The conductor through a 400 V transformer bushing also clamps the bushing's porcelain together. Heights are from the tank cover's top.

- Current: 455 A; 11.4 kA for 2 s in a fault.
- Terminal size M20 at both ends. The porcelain bores are 22 mm.
- Below: porcelain ends at −38. Washers, nuts and a 5 mm flexible conductor follow, down to −81.5.
- Above: porcelain ends at +86. A washer and the sealing nut come next; the whole stack reaches +126.5. Cable lugs need length beyond that.
- The 108 mm of porcelain in the stack may stray by 3%, and the nut must still tighten.
- A rubber seal grips the stem from +59 to +63, against oil vapour and rain.
- The stem must not turn when nuts are tightened. The lower porcelain has a notch across its end, 5 mm wide and 7 mm high, for a 4 mm pin.
- 1,500 a year.

Fault current decides the metal. At the root of an M20 thread there are 225 mm², so 11,400 / 225 = 51 A/mm². Copper then warms by 51² x 2 / 165 = 32 K in 2 s. Brass, a quarter as conductive, would warm some four times as much.

The stem is drawn copper rod, 20 mm in diameter and 252 mm long, threaded from both ends and tinned for its contacts.

The lower thread runs from −86 to −38, which leaves 4.5 mm beyond the last nut. The upper one runs from +81 to +166, with 39.5 mm above the stack for cable lugs. It starts 8 mm below the sealing nut, while the porcelain can come out only 3.2 mm short.

Between the threads the rod stays plain, so the seal grips a smooth surface.

A 4 mm cross hole at −34.5 puts the pin at half the notch's height, so the stem can't turn.

The part in build123d (millimetres):

```python
"""LV stem."""

from collections import namedtuple
from build123d import *

PIN_D = 4
STEM_PIN_UP = 3.5
Bushing = namedtuple("Bushing", "stem hole base neck shed cap cap_h top end pin")
PHASE = Bushing(stem=20, hole=45, base=78, neck=48, shed=72, cap=44, cap_h=23, top=166, end=-86, pin=36)  # 1 kV / 630 A
LV_INNER_END = -38
UPRIGHT = (Align.CENTER, Align.CENTER, Align.MIN)


def rod(d, length, edge=0):
    with BuildPart() as part:
        Cylinder(d / 2, length, align=UPRIGHT)
        if edge:
            chamfer(part.edges().filter_by(GeomType.CIRCLE), edge)
    return part.part


size = PHASE
d = size.stem
end = size.end
top = size.top
pin_z = LV_INNER_END + STEM_PIN_UP

with BuildPart() as part:
    with Locations((0, 0, end)):
        add(rod(d, top - end, 1))
    with Locations(Plane.YZ), Locations((0, pin_z)):
        Hole(PIN_D / 2)

result = part.part
```
